- This piece guides the lifting screw where it leaves the top of a screw jack, and it is the emergency stop at the lower end of travel.
- Datum: top face of the steel cap that holds it, on the lift axis; mm, down negative.
- Cap: Ø35 bore, 8 deep. Spanner holes, Ø4 on a 59 circle, must stay free.
- Below: the end of a turning hub at −9, not to be touched.
- Screw: Tr30x6, crests Ø30, sliding through without turning.
- Stop: a flat Ø38 steel hub comes down to +9.
- Load: small side forces only, as the platform above is guided; a rare knock at the stop.
- Grease inside, light dust outside. It wears and must be replaceable from above.
- Quantity: 1,000 a year.

Steel thread crests slide through the bore, so the bush is bronze, turned from hollow bar.

The bore is 30.2 mm, which leaves 0.1 mm all round the crests before pressing in, close enough to guide. The thread groove stays open, so some dust can pass. Sleeve and flange together are 17 mm long, nearly three thread pitches, so at least two crests always lie inside.

The sleeve is 35.08 mm across, a press fit in the cap, with a chamfer to start it. It is 8 mm long and ends 1 mm above the turning hub.

The flange is 9 mm high, which sets the stop, and 48 mm across. That supports the whole hub and leaves the spanner holes open. Two M3 threads go through the flange on a 40 mm circle, outside the sleeve. Screws in them push against the cap and lift a worn bush out.

The model, in FreeCAD:

```python
"""Guide bush."""

import FreeCAD as App
import Part
from FreeCAD import Vector

EDGE = 0.5  # chamfer of turned edges
PRESS = 0.08
SCREW_D = 30
BUSH_D = 48
BUSH_H = 9
BUSH_BORE = SCREW_D + 0.2
SLEEVE_D, SLEEVE_L = 35, 8
FORCING_M, FORCING_PCD = 3, 40  # two screws can lift the bush out of the cap

flange = Part.makeCylinder(BUSH_D / 2, BUSH_H)
sleeve = Part.makeCylinder((SLEEVE_D + PRESS) / 2, SLEEVE_L, Vector(0, 0, -SLEEVE_L))
bore = Part.makeCylinder(
    BUSH_BORE / 2, SLEEVE_L + BUSH_H + 2, Vector(0, 0, -SLEEVE_L - 1)
)
bush = flange.fuse(sleeve).cut(bore)

end_edges = [
    e
    for e in bush.Edges
    if any(abs(e.CenterOfMass.z - z) < 1e-4 for z in (-SLEEVE_L, BUSH_H))
]
bush = bush.makeChamfer(EDGE, end_edges)

for x in (-FORCING_PCD / 2, FORCING_PCD / 2):
    bush = bush.cut(Part.makeCylinder(FORCING_M / 2, BUSH_H + 2, Vector(x, 0, -1)))

result = bush
Part.show(result)
```
